Job: hold and seal a servo motor's encoder cable where it enters the top of the aluminium cover. Positions are from the cable's axis, heights from the cover's flat.

Fits to:
- the cable, 6.8 mm across, coming straight down;
- a rubber pad under the whole block, 1.5 mm thick, to be squeezed by 20%. Its collar surrounds the cable: a cone 3.5 mm high above the pad, from 10.2 to 8.6 mm across, which must be pressed onto the jacket;
- two M2.5 threads in the cover, 8.3 mm to either side. The pad has 5 mm holes round them;
- 6 mm washers, two under each screw, 1 mm thick together, with heads 2.1 mm high that must not stand out.

Room: the cover's front edge is 7.5 mm ahead, its flat is 34 mm wide, and 20 mm of height is free. About 100 °C, IP55. Yearly need: 60,000.

One downward squeeze has to seal two places: the pad on the cover and the collar on the cable. The block's bore therefore starts as a cone, 10 mm narrowing to 8.2 mm. It is smaller than the collar all the way up, so tightening the screws closes the rubber on the jacket. Above that, a 7.2 mm hole guides the cable.

Two feet 1.2 mm high go through the pad and stand on the cover. They stop the squeeze at 20%, however hard the screws are driven.

The body is 13.6 mm long, which keeps it 0.7 mm behind the cover's edge, and 23.4 mm wide, with both ends drawn out to a blunt point. It is 8 mm high without the feet, so its top stands 9.2 mm above the flat. The screw seats lie 4.2 mm above its underside, which is 5.4 mm above the flat, so washers and heads end 0.7 mm below the top.

Glass-filled PBT keeps its shape under the screws at 100 °C. The recesses open upward and the cone downward, for a plain two-plate mould.

The model, in CadQuery:

```python
"""Encoder cable block. z = 0 is the body's underside, 1.2 mm above the cover's flat; the feet reach down to the flat."""

import math

import cadquery as cq

CLEAR = {2: 2.4, 2.5: 2.9, 3: 3.4}  # ISO 273 medium
PAD_T = 1.5
PAD_SQUEEZE = 0.3
FOOT_H = PAD_T - PAD_SQUEEZE
BLOCK_FOOT_D = 4.8
BLOCK_L = 13.6
BLOCK_W = 19.4
BLOCK_APEX = 11.8
BLOCK_H = 8
BLOCK_SCREW_Y, BLOCK_SEAT, BLOCK_RECESS, BLOCK_SEAM = 8.3, 4.2, 6.6, 0.6
SIGNAL_HOLE = 7.2
CONE_D, CONE_TIP_D, CONE_H = 10, 8.2, 3.8


def section(points):
    """A half section of (r, z) points, revolved about z."""
    return cq.Workplane("XZ").polyline(points).close().revolve(360, (0, 0, 0), (0, 1, 0))


BLOCK_SCREWS = [(0, side * BLOCK_SCREW_Y) for side in (1, -1)]


def block_outline():
    x, y = BLOCK_L / 2, BLOCK_W / 2
    points = [(x, -y), (x, y), (0, BLOCK_APEX), (-x, y), (-x, -y), (0, -BLOCK_APEX), (x, -y)]
    return cq.Sketch().polygon(points).vertices("<X or >X").fillet(1.5).reset()


def block_bore():
    """The cable's hole, with the cone that closes the pad's collar on the cable"""
    return section([(0, 0), (CONE_D / 2, 0), (CONE_TIP_D / 2, CONE_H), (SIGNAL_HOLE / 2, CONE_H), (SIGNAL_HOLE / 2 - 0.08, BLOCK_H), (0, BLOCK_H)])


block = cq.Workplane("XY").placeSketch(block_outline()).extrude(BLOCK_H, taper=1)
block = block.faces(">Z").edges().fillet(1)

recesses = (
    cq.Workplane("XY", origin=(0, 0, BLOCK_SEAT))
    .pushPoints([(0, BLOCK_SCREW_Y + 3), (0, -BLOCK_SCREW_Y - 3)])
    .slot2D(6 + BLOCK_RECESS, BLOCK_RECESS, 90)
    .extrude(BLOCK_H, taper=-1)
)
block = block.cut(recesses)

# Small V groove down each end
grooves = (
    cq.Workplane("XY")
    .pushPoints([(0, BLOCK_APEX), (0, -BLOCK_APEX)])
    .polygon(4, BLOCK_SEAM * math.sqrt(2))
    .extrude(BLOCK_SEAT)
)
block = block.cut(grooves).cut(block_bore())

# Feet stand on the cover and set the pad's squeeze
foot = section([(0, -FOOT_H), (BLOCK_FOOT_D / 2 - 0.05, -FOOT_H), (BLOCK_FOOT_D / 2, 0), (0, 0)])
screw_hole = section([
    (0, -FOOT_H),
    (CLEAR[2.5] / 2, -FOOT_H),
    (CLEAR[2.5] / 2, 0),
    (CLEAR[2.5] / 2 + 0.05, BLOCK_SEAT),
    (0, BLOCK_SEAT),
])
for x, y in BLOCK_SCREWS:
    block = block.union(foot.translate((x, y, 0))).cut(screw_hole.translate((x, y, 0)))

result = block
```
